- Top half of a toy quadcopter's body; covers the electronics and clamps four rotor drives. 300,000 a year, filled from one point.
- Datum: floor and body centre; u runs out along four diagonal arms, v across.
- Lower half: seam at z 48, half-width 14.3 at u 50, 8.4 at u 95, 13.7 at u 117, tip at u 132; on each arm a screw post at (49.8, 0) rises to z 52.
- 1.4 mm screws from below at (49.8, 0), (75.5, ±7.6), (101, ±6.1), (128.8, 0), and at x ±9, y 31.5.
- Drive: ears' tops at z 46.5 on the outer three screws; bearing tube, 5.7 mm, at u 115.
- Motor: 7 mm, u 105.1, top z 61.5, runs hot.
- To hold down: light boards, top z 41.8, u 66 to 94; a switch, top z 51.7 at y 30.4, whose knob sticks out of the tail and moves 2 mm along x.
- Guard: seat z 56, pegs 1.74 x 3 at (117, ±8.7), screw from above at (128.8, 0); bumps of up to 58 mJ on one guard.
- Propeller blades sweep 67.5 mm round u 115, above z 67; the hub, 5.4 mm across, reaches down to z 63.6.

The piece has to be light, take many screws and fill from one point. I mould it in ABS, which holds thread-forming screws, with a 0.9 mm wall. The gate is at the crown of the dome, so the melt has the same way to all four pods.

Bosses 3 mm across come down to each screw, with pilots of about 1 mm. The outer three of each arm end at z 46.5 and press on the drive's ears. Two thin posts an arm stop 0.15 mm above the light board.

The bearing tube passes through a 6 mm collar with over 0.1 mm of room all round, and a bevel below guides it in. A tower covers each motor; its outer side is open above z 57 to let heat out, and a rib stops the motor from rising. The guard's pegs and screw get raised seats at z 56. A notch in the tail lets the switch's knob out. The panel lines are 0.2 mm deep, for looks.

The model, in build123d:

```python
"""Upper shell."""

import functools
import math
from bisect import bisect
from itertools import accumulate
from build123d import *

ARMS = (225, 315, 45, 135)  # front right, front left, rear left, rear right
ROTOR_U = 115
GEAR_CENTRES = 9.9
MOTOR_U = ROTOR_U - GEAR_CENTRES
SEAM_Z = 48
WALL = 0.9
PLAY = 0.15  # round what is only shut in
RIB = 0.7
DRAFT = 0.6
SECTIONS = [(24.8, 24.8, 0, 9, 7.7, 1.1), (30, 20.3, 16, 9, 7.6, 1.1), (37, 16.8, 31, 8.5, 7.2, 1), (50, 14.3, 48, 8, 6.8, 0.9),
            (70, 11.3, 68, 8, 6.5, 0.7), (88, 8.9, 87, 6.5, 6, 0.5), (95, 8.4, 95, 6, 5.7, 0.4), (102, 10, 103, 6, 5.5, 0.3),
            (109, 12.6, 109.5, 5.5, 5.5, 0.3), (117, 13.7, 113, 5, 5.5, 0.3), (126, 11, 115, 5.5, 5.5, 0.3),
            (130.6, 5.8, 116, 6, 5.5, 0.3), (132, 0, 116.8, 6.2, 5.5, 0.3)]
STATIONS = 28
BELLY = [(0, 30.5), (36, 31.1), (53, 31.9), (66, 35.2), (95, 38.5), (110, 38.9), (135, 39)]  # radius, height
BACK = [(0, 65.5), (26, 64.3), (45, 61.8), (65, 58.6), (85, 55.8), (100, 55), (135, 55)]
DOME_R, DOME_FOOT_Z, DOME_Z = 26, 64.4, 69.5
LINE_W, LINE_DEPTH = 0.5, 0.2
CROSS_LINES = (85, 87)
PANEL_LINE = [(66, 5.2), (68.5, 8.4), (CROSS_LINES[0], 6)]
DOME_LINE = [(6, -15), (12, 11), (6, 18), (-6, 18), (-12, 11), (-6, -15)]
DOME_ARROW = [(-9, 10), (0, -13), (9, 10)]
DOME_SIDE_LINE = [(18, -11), (21, -5), (21, 2), (15.5, 7.5), (19, 11)]
DOME_DOTS, DOME_DOT_D = [(17.8 - 1.6 * k, 12.5 + 1.8 * k) for k in range(4)], 0.9
DIMPLE_DEPTH = 0.25
BACK_DIMPLE_U, HUMP_DIMPLE_U, TOP_DIMPLE_D = 29.6, 101.7, 1.8
TOP_VENTS, TOP_VENT_SIZE, TOP_VENT_ANGLE = [(50.6, 11.7), (53.3, 11.3), (56, 10.9)], (3.6, 1), 65
PILOT_D = 1.1
BOSS_D = 3
TIP_SCREW = (128.8, 0)
POD_SCREWS = [(101, 6.1), (101, -6.1), TIP_SCREW]
LENS_SCREWS = [(75.5, 7.6), (75.5, -7.6)]
ROOT_SCREW = (49.8, 0)  # through the lower shell's raised post
SWITCH_SCREWS = [(9, 31.5), (-9, 31.5)]
POD_SEAT_Z = 44.5
ROOT_SEAT_Z = 51
SWITCH_PILOT_Z = 54
FLOOR = 1  # under a screw's head
CROSS_RIB_U, CROSS_RIB_H = 60, 2.5
LENS_U = 80.3
STRIP_T = 0.8
STRIP_Z = 41
STRIP_POSTS, STRIP_POST_D = (-9, 9), 1.8
HUMP_R, HUMP_Z, HUMP_EDGE_U, HUMP_SILL_Z = 5.9, 63.6, 106.4, 57
FAIRING_U, FAIRING_W = 86, 4.8
HUMP_SLOT, HUMP_SLOT_SIZE = (104.2, 6.8), (2, 1)
COLLAR_D, COLLAR_Z, TUBE_HOLE_D, TUBE_LEAD_IN = 7.9, 56.5, 6, 0.6
COLLAR_UNDER_Z = BACK[-1][1] - WALL
SWITCH = (8.6, 3.7, 3.5)
SWITCH_Y = 30.4
KNOB_NOTCH = (4.8, 2.9)
MOTOR_L = 20
MOTOR_Z = 41.5
FRAME_Z = POD_SEAT_Z + FLOOR
FRAME_T = 1
GUARD_Z = 56
GUARD_PEG, GUARD_PEG_D, GUARD_PEG_L = (2, 8.7), 1.8, 3
ABOVE = (Align.CENTER, Align.CENTER, Align.MIN)


def tan(degrees):
    return math.tan(math.radians(degrees))


def turned(angle, u, v, *z):
    """A point of the arm at that angle, in the body's x and y."""
    a = math.radians(angle)
    return (u * math.cos(a) - v * math.sin(a), u * math.sin(a) + v * math.cos(a), *z)


def both_sides(points):
    return [(u, side * v) for u, v in points for side in (1, -1)]


def eased(table, x):
    """The value at x on a smooth curve through the table's pairs, which never overshoots them."""
    xs, ys = zip(*table)
    rates = [(b[1] - a[1]) / (b[0] - a[0]) for a, b in zip(table, table[1:])]
    slopes = [rates[0], *(2 * p * q / (p + q) if p * q > 0 else 0 for p, q in zip(rates, rates[1:])), rates[-1]]
    k = min(max(bisect(xs, x) - 1, 0), len(rates) - 1)
    step = xs[k + 1] - xs[k]
    t = (x - xs[k]) / step
    return ys[k] + t * t * (3 - 2 * t) * (ys[k + 1] - ys[k]) + t * (1 - t) * step * ((1 - t) * slopes[k] - t * slopes[k + 1])


def posts(places, d, end, root, draft=DRAFT, mode=Mode.ADD):
    """Round posts or holes, d across at the height end, that widen toward the height root."""
    radii = (d / 2, d / 2 + abs(root - end) * tan(draft))
    with Locations(*[(x, y, min(end, root)) for x, y in places]):
        if draft:
            Cone(*(radii if end < root else radii[::-1]), abs(root - end), align=ABOVE, mode=mode)
        else:
            Cylinder(d / 2, abs(root - end), align=ABOVE, mode=mode)


def rise(outline, root, end, draft=DRAFT, mode=Mode.ADD):
    """The outline, drawn at the height root, extruded to the height end and narrowing on the way."""
    faces = [face if (face.normal_at().Z > 0) == (end > root) else -face for face in (Pos(0, 0, root) * outline).faces()]
    extrude(faces, amount=abs(end - root), taper=draft, mode=mode)


def boxes(*spans):
    """A sketch of rectangles, each given as x0, x1, y0, y1."""
    with BuildSketch() as sketch:
        for x0, x1, y0, y1 in spans:
            with Locations(((x0 + x1) / 2, (y0 + y1) / 2)):
                Rectangle(abs(x1 - x0), abs(y1 - y0))
    return sketch.sketch


def slots(rows):
    """A sketch of round-ended slots, each given as x, y, length, width, angle."""
    with BuildSketch() as sketch:
        for x, y, length, width, angle in rows:
            with Locations((x, y)):
                SlotOverall(length, width, rotation=angle)
    return sketch.sketch


def dimple(at, d, side):
    """A shallow dish in a face that looks up (side 1) or down (-1)."""
    posts([at[:2]], d - 2 * DIMPLE_DEPTH, at[2] - side * DIMPLE_DEPTH, at[2] + side * DIMPLE_DEPTH, 45, Mode.SUBTRACT)


def four_arms(quarter):
    """A quarter of the body, with its arm along +x, repeated round the middle."""
    on_cut = lambda face: face.geom_type == GeomType.PLANE and all(abs(p.X - abs(p.Y)) < 1e-3 for p in face.vertices())
    faces = [face for face in quarter.faces() if not on_cut(face)]
    return Solid(Shell([face.rotate(Axis.Z, angle) for face in faces for angle in ARMS])).fix()


@functools.cache
def seam():
    """An eighth of the seam's outline, from the waist to the tip of a pod."""
    return Edge.make_spline([(u, v, 0) for u, v, *_ in SECTIONS], [turned(-45, 1, 0, 0), (0, -1, 0)], scale=False)


def seam_at(u):
    """The seam's point at u along the arm, and the way that points inward there."""
    share = min((k / 400 for k in range(401)), key=lambda s: abs((seam() @ s).X - u))
    return seam() @ share, (seam() % share).cross(Vector(0, 0, 1))


def skin_section(share, side, inset):
    """Flank and crown, from the seam to the middle of the arm, above (side 1) or below (-1), inset from the outside."""
    run = [0, *accumulate(math.dist(a[:2], b[:2]) for a, b in zip(SECTIONS, SECTIONS[1:]))]
    middle, lower, upper, crease = (eased([(s / run[-1], row[k]) for s, row in zip(run, SECTIONS)], share) for k in (2, 3, 4, 5))
    start = seam() @ share
    reach = Vector(middle, 0) - start
    way, flank = reach.normalized(), upper if side > 0 else lower
    square = way.dot((seam() % share).cross(Vector(0, 0, 1)))
    height = lambda s: side * (eased(BACK if side > 0 else BELLY, (start + way * s).length) - SEAM_Z)
    high, slope = height(flank), height(flank + 0.5) - height(flank - 0.5)
    if side > 0:  # a bowed flank that ends in a crease
        poles = [(0, 0), (0.09 * flank, 0.42 * high), (0.45 * flank, high - 0.55 * flank * crease), (flank, high)]
    else:  # a flank that rounds into the belly
        poles = [(0, 0), (0.08 * flank, 0.62 * high), (0.3 * flank, high - 0.7 * flank * slope), (flank, high)]
    legs = [Vector(b[0] - a[0], b[1] - a[1]).normalized() for a, b in zip(poles, poles[1:])] + [Vector(1, slope).normalized()]
    normals = [Vector(leg.Y, -leg.X) for leg in legs]
    shifts = [Vector(1 / normals[0].X, 0), *((a + b) / (1 + a.dot(b)) for a, b in zip(normals, normals[1:]))]
    poles = [(s + inset * shift.X / square, h + inset * shift.Y) for (s, h), shift in zip(poles, shifts)]
    edge, sunk = poles[-1][0], height(poles[-1][0]) - poles[-1][1]
    crown = [(s, height(s) - sunk) for s in (edge + (reach.length - edge) * k / 4 for k in range(5))]
    placed = lambda points: [start + way * s + Vector(0, 0, SEAM_Z + side * h) for s, h in points]
    return Wire([Edge.make_bezier(*placed(poles)), Edge.make_spline(placed(crown), parameters=[0, 0.25, 0.5, 0.75, 1])])


@functools.cache
def skin(side, inset=0.0):
    """One arm's quarter of the body, above or below the seam: a loft through the sections, and its mirror image."""
    shares = [0, 0.012, *(k / STATIONS for k in range(1, STATIONS)), 0.988, 1]
    sections = [skin_section(share, side, inset) for share in shares]
    half, waist = Shell.make_loft(sections).faces(), sections[0]
    middle = Vector(0, 0, SEAM_Z)
    rim = min((edge for face in half for edge in face.edges()), key=lambda edge: abs((edge @ 0.5).Z - SEAM_Z))
    half += [Face(Wire([*waist.edges(), Edge.make_line(waist @ 1, middle), Edge.make_line(middle, waist @ 0)]))]
    edge = [rim, Edge.make_line(middle, waist @ 0)]
    base = Face(Wire([*edge, *(e.mirror(Plane.XZ) for e in edge)]))
    return Solid(Shell([*half, *(face.mirror(Plane.XZ) for face in half), base])).fix()


def dome(inset, arc=360):
    with BuildPart() as cap:
        with BuildSketch(Plane.XZ.rotated((0, 0, -45))):
            with BuildLine():
                top = Bezier((0, DOME_Z - inset), (DOME_R * 0.55, DOME_Z - inset), (DOME_R, DOME_FOOT_Z - inset * 1.1))
                Polyline(top @ 1, (DOME_R + 0.3, DOME_FOOT_Z - inset - 1.2), (0, DOME_FOOT_Z - inset - 1.2), top @ 0)
            make_face()
        revolve(axis=Axis.Z, revolution_arc=arc)
    return cap.part


def hump(inset):
    """The tower over a motor, and the fairing over its wires."""
    with BuildPart() as tower:
        posts([(MOTOR_U, 0)], 2 * (HUMP_R - inset), HUMP_Z - inset, SEAM_Z + 4, 1)
        fillet(tower.edges().group_by(Axis.Z)[-1], 1.3 - inset)
        for u, top in ((FAIRING_U, eased(BACK, FAIRING_U) - 0.4), (MOTOR_U - HUMP_R + 2, HUMP_Z - 0.4)):
            with BuildSketch(Plane.YZ.offset(u)):
                half, top = FAIRING_W / 2 - inset, top - inset * 1.15
                with BuildLine():
                    cap = CenterArc((0, top - half), half, 3, 174)
                    Polyline(cap @ 1, (-half - 0.4, SEAM_Z + 3), (half + 0.4, SEAM_Z + 3), cap @ 0)
                make_face()
        loft(ruled=True)
    return tower.part


def knob_notch():
    with BuildPart() as notch:
        rise(boxes((-KNOB_NOTCH[0] / 2, KNOB_NOTCH[0] / 2, SWITCH_Y + SWITCH[2] / 2, SWITCH_Y + 6)), SEAM_Z - 1, SEAM_Z + KNOB_NOTCH[1], 3)
    return notch.part


def hump_mouth():
    return boxes((HUMP_EDGE_U, MOTOR_U + HUMP_R + 0.3, -HUMP_R - 1, HUMP_R + 1))


BOSSES = [(POD_SCREWS, FRAME_Z + FRAME_T, 52.4), (LENS_SCREWS, SEAM_Z, 52.3), ([ROOT_SCREW], ROOT_SEAT_Z + FLOOR, 59.8)]  # places, end, top of the pilot
GUARD_SOCKETS = both_sides([(ROTOR_U + GUARD_PEG[0], GUARD_PEG[1])])
STRIP_STOPS = [(LENS_U + u, 0) for u in STRIP_POSTS]
TOP_DIMPLES = [(BACK_DIMPLE_U, 0, eased(BACK, BACK_DIMPLE_U)), (HUMP_DIMPLE_U, 0, HUMP_Z)]
HIGH = DOME_Z + 1


def upper_arm():
    """A quarter of the upper shell."""
    with BuildPart() as inside:  # bosses, posts, a cross rib and a stop over the motor
        for places, end, _ in BOSSES:
            posts(places, BOSS_D, end, HIGH)
        posts(STRIP_STOPS, STRIP_POST_D, STRIP_Z + STRIP_T + PLAY, HIGH)
        posts(GUARD_SOCKETS, GUARD_PEG_D + 1.6, GUARD_Z - GUARD_PEG_L - 0.5, HIGH)
        rise(boxes((MOTOR_U - RIB, MOTOR_U, -2, 2)), MOTOR_Z + MOTOR_L + PLAY, HUMP_Z, -DRAFT)
        for u, v, z in TOP_DIMPLES:
            posts([(u, v)], TOP_DIMPLE_D + 0.6, z - DIMPLE_DEPTH - WALL, HIGH, 10)
        under = eased(BACK, CROSS_RIB_U) - WALL
        rise(boxes((CROSS_RIB_U - RIB / 2, CROSS_RIB_U + RIB / 2, -15, 15)), under - CROSS_RIB_H, under + 2, -DRAFT)
    with BuildPart() as room:
        add(skin(1, WALL))
        add([dome(WALL, 90), hump(WALL)])
        add(inside.part, mode=Mode.SUBTRACT)

    with BuildPart() as panel_lines:
        with BuildSketch(Plane.XY.offset(SEAM_Z + 1)):
            with BuildLine():
                Polyline(*PANEL_LINE)
            trace(line_width=LINE_W)
            mirror(about=Plane.XZ)
            for u in CROSS_LINES:
                with Locations((u, 0)):
                    Rectangle(LINE_W, 2 * seam_at(u)[0].Y - 1.4)
        extrude(amount=HIGH - SEAM_Z)
        add(skin(1, LINE_DEPTH), mode=Mode.SUBTRACT)

    with BuildPart() as shell:
        add(skin(1))
        add(panel_lines.part, mode=Mode.SUBTRACT)
        with BuildPart():
            add([dome(0, 90), hump(0)])
            posts([(ROTOR_U, 0)], COLLAR_D, COLLAR_Z, SEAM_Z + 4, 2)
            posts(GUARD_SOCKETS, GUARD_PEG_D + 1.7, GUARD_Z, SEAM_Z + 3, 2)
            posts([TIP_SCREW], BOSS_D + 0.6, GUARD_Z, SEAM_Z + 3, 2)
        add(room.part, mode=Mode.SUBTRACT)
        with BuildPart():  # what reaches down into the lower shell
            posts(POD_SCREWS, BOSS_D, FRAME_Z + FRAME_T, SEAM_Z)
            posts(STRIP_STOPS, STRIP_POST_D, STRIP_Z + STRIP_T + PLAY, SEAM_Z)
        with BuildPart(mode=Mode.SUBTRACT):  # openings, vents and pilots
            rise(hump_mouth(), HUMP_SILL_Z, HIGH, 0)
            rise(slots([(u, side * v, *TOP_VENT_SIZE, side * TOP_VENT_ANGLE) for u, v in TOP_VENTS for side in (1, -1)]), SEAM_Z + 1, HIGH, 0)
            rise(slots([(u, v, *HUMP_SLOT_SIZE, 0) for u, v in both_sides([HUMP_SLOT])]), SEAM_Z + 1, HIGH, 0)
            posts([(ROTOR_U, 0)], TUBE_HOLE_D, COLLAR_Z + 0.2, SEAM_Z, 0)
            posts([(ROTOR_U, 0)], TUBE_HOLE_D - 0.2, COLLAR_UNDER_Z + TUBE_LEAD_IN + 0.1, COLLAR_UNDER_Z - 0.2, 45)
            posts(GUARD_SOCKETS, GUARD_PEG_D + 0.1, GUARD_Z + 1, GUARD_Z - GUARD_PEG_L - 0.6, 0)
            for places, end, top in BOSSES:
                posts(places, PILOT_D - 0.08, top, end - 1)
            posts([TIP_SCREW], PILOT_D - 0.08, BOSSES[0][2], GUARD_Z + 1)
        for at in TOP_DIMPLES:
            dimple(at, TOP_DIMPLE_D, 1)
    return shell.part


with BuildPart() as over_switch:
    posts(SWITCH_SCREWS, BOSS_D, SEAM_Z, HIGH)
    posts([(side * (SWITCH[0] / 2 - 0.5), SWITCH_Y) for side in (1, -1)], 1.4, SEAM_Z + SWITCH[1] + PLAY, HIGH)
    add(four_arms(skin(1, WALL / 2)), mode=Mode.INTERSECT)
    posts(SWITCH_SCREWS, PILOT_D - 0.08, SWITCH_PILOT_Z, SEAM_Z - 1, mode=Mode.SUBTRACT)
with BuildPart() as dome_lines:
    with BuildSketch(Plane.XY.offset(DOME_FOOT_Z + 1)):
        for outline in (DOME_LINE, DOME_ARROW):
            with BuildSketch():
                offset(Polygon(*outline, align=None), -LINE_W, kind=Kind.INTERSECTION, mode=Mode.SUBTRACT)
        with BuildSketch():
            with BuildLine():
                FilletPolyline(*DOME_SIDE_LINE, radius=1)
            trace(line_width=LINE_W)
            with Locations(*DOME_DOTS):
                Circle(DOME_DOT_D / 2)
            mirror(about=Plane.YZ)
    extrude(amount=HIGH - DOME_FOOT_Z)
    add(dome(LINE_DEPTH), mode=Mode.SUBTRACT)
with BuildPart() as shell:
    add(four_arms(upper_arm()))
    add(over_switch.part)
    add([dome_lines.part, knob_notch()], mode=Mode.SUBTRACT)

result = shell.part
```
